Behind the brake of a rotary table's motor, a shaft end and an encoder ring of 57 mm spin at 2,000 rpm, 0.5 mm inside the brake's rear face; they must be shut in so that no lead or finger touches them. The brake is 82 mm across and has M2.5 threads on a 74 mm circle at 45°, 135° and 260°. All angles run anticlockwise, seen from the motor toward the cover. An encoder board already lies on the same face, between 50 and 82 mm diameter and from 148° to 212°, and its plug must stay in reach. Motor leads come out in a 5 mm bundle at 300°, 38 mm from the axis. 100 a year; indoors, with no load but a touch.

The piece is a thin disc with several odd openings and hardly any load. Printing it in PA12 powder gives those openings without a tool or further machining, which suits 100 a year.

It is 82 mm across, like the brake, and 1.5 mm thick. A shallow recess, 58.6 mm wide and 0.4 mm deep, adds to the 0.5 mm that the spinning ring already has, so 0.9 mm stays free.

A window from 146° to 214° leaves 2° on each side of the encoder board and opens to the rim, so the plug can be reached. The cut weakens the disc, so a curved rib 2.5 mm high runs along the window's inner edge and past both ends.

A 5.5 mm notch at 300° lets the leads straight out to the rear, with 0.25 mm free on each side. Since it is open to the rim, the cover comes off without unplugging them. Three 2.9 mm holes take the M2.5 screws.

The part in OpenSCAD (millimetres):

```openscad
/*
Medium motor cover.

z runs along the motor's axis toward the table, from the seat of the reducer. The brake's rear face is at z = -77.5; the disc lies behind it, to -79, and its rib reaches -81.5.
The steps for a harness guide or a liner serve the covers of other motors, and are idle here.
*/

$fn = 180;

CLEAR = 2.9;  // for an M2.5 screw
bearing_d = 50;
brake_d = 82;
brake_pcd = 74;
lead_hole = 5.5;
lead_pcd = 76;
READER_ANGLES = [160, 200];
LEAD_ANGLE = 300;
END_COVER_T = 1.5;
end_cover_angles = [45, 135, 260];

tail_d = bearing_d - 1;
z = -77.5;
back = z - END_COVER_T;
eps = 0.01;


function arc(d, angles) = [for (a = angles) d / 2 * [cos(a), sin(a)]];


module drill(d, top, depth) {
    translate([0, 0, top - depth])
        cylinder(d = d, h = depth + eps);
}


module slot(length, width) {
    hull()
        for (side = [-1, 1])
            translate([side * (length - width) / 2, 0])
                circle(d = width);
}


module lead_notch(top, depth) {
    rotate([0, 0, LEAD_ANGLE])
        translate([lead_pcd / 2 + lead_hole, 0, top - depth])
            linear_extrude(depth + eps)
                slot(3 * lead_hole, lead_hole);
}


// Part of a ring, which reaches more degrees past each of the reader's screws.
module reader_sector(inner, outer, z0, z1, more) {
    first = READER_ANGLES[0] - more;
    last = READER_ANGLES[1] + more;
    translate([0, 0, z1])
        linear_extrude(z0 - z1)
            polygon(concat(arc(outer, [first:last]), arc(inner, [last:-1:first])));
}


difference() {
    union() {
        translate([0, 0, back])
            cylinder(d = brake_d, h = END_COVER_T);
        reader_sector(tail_d - 5, tail_d, back + eps, back - 2.5, 19);  // rib
    }
    drill(tail_d + 9.6, z, 0.4);
    reader_sector(tail_d, brake_d + 2, z + eps, back - 5, 14);
    lead_notch(z, END_COVER_T + 5);
    for (a = end_cover_angles)
        rotate([0, 0, a])
            translate([brake_pcd / 2, 0, 0])
                drill(CLEAR, z, END_COVER_T + eps);
}
```
